- Joins an upright post to a level arm in the moving carrier of a prop, and holds its shock absorber.
- The plate slopes at 44°. In its plane, x runs uphill from the datum and y sideways.
- Post: 25 mm square tube, joined under the plate from x = 17 to 52 mm, y ±12.5 mm.
- Level arm: the same outside size, joined on top from x = 8 to 44 mm, y ±12.5 mm.
- Shock absorber: body threaded M14 x 1.5, square to the plate at x = 80, y = 29.15 mm. Its position is set by screwing it in or out, then locked by a nut 21 mm across flats on top.
- Load: 900 N along the absorber at each hard stop, for 40,000 shots. Handling of the figure also twists the level arm about its axis with up to 29 N m.
- Damp air. Yearly need: 100.

One flat plate can close both mitred tubes and reach out to the absorber. It is laser cut from 8 mm S355 and tapped M14 x 1.5, which gives five turns of thread for setting the absorber.

Under the tubes it runs from x = 5 to 55 mm and is 29 mm wide. That leaves a land of at least 2 mm all round for the welds, and every wall of both tubes bears on steel, which passes the twist on.

The ear carries the 900 N about 41 mm from its root, where the plate is 32 mm wide. The bending stress is 900 x 41 / (32 x 8² / 6) = 108 MPa, moderate for a part that is jolted at every shot. At least 7 mm of steel surrounds the thread, and the 28 mm ear supports the whole nut. Radii of 10 mm ease the corners where the ear leaves the tubes.

The part in build123d (millimetres):

```python
"""Knee plate. Welded into the mitre, so that it bears on all four walls of the post; its ear is tapped for the shock absorber."""

from build123d import *

POST_SLEEVE_L = 32
ARM_SLEEVE_L = 24
FLANGE_T = 1
END_PLAY = 0.15  # each side of the swinging arm that strikes the absorber
ARM_Y = POST_SLEEVE_L / 2 + END_PLAY + FLANGE_T + ARM_SLEEVE_L / 2
ABSORBER_AT = 80
ABSORBER_D = 14
KNEE_T, KNEE_W, KNEE_FROM, KNEE_TO, EAR_FROM, EAR = 8, 29, 5, 55, 42, 28

edge, left, right, near, far = KNEE_W / 2, ABSORBER_AT - EAR / 2, ABSORBER_AT + EAR / 2, ARM_Y - EAR / 2, ARM_Y + EAR / 2
with BuildPart() as part:
    with BuildSketch() as outline:
        Polygon((KNEE_FROM, -edge), (KNEE_TO, -edge), (right, near + 6), (right, far), (left + 4, far), (EAR_FROM, edge), (KNEE_FROM, edge), align=None)
        fillet(outline.vertices().filter_by(lambda v: v.X > KNEE_FROM + 1), 10)
        with Locations((ABSORBER_AT, ARM_Y)):
            Circle(ABSORBER_D / 2, mode=Mode.SUBTRACT)
    extrude(amount=KNEE_T)

result = part.part
```
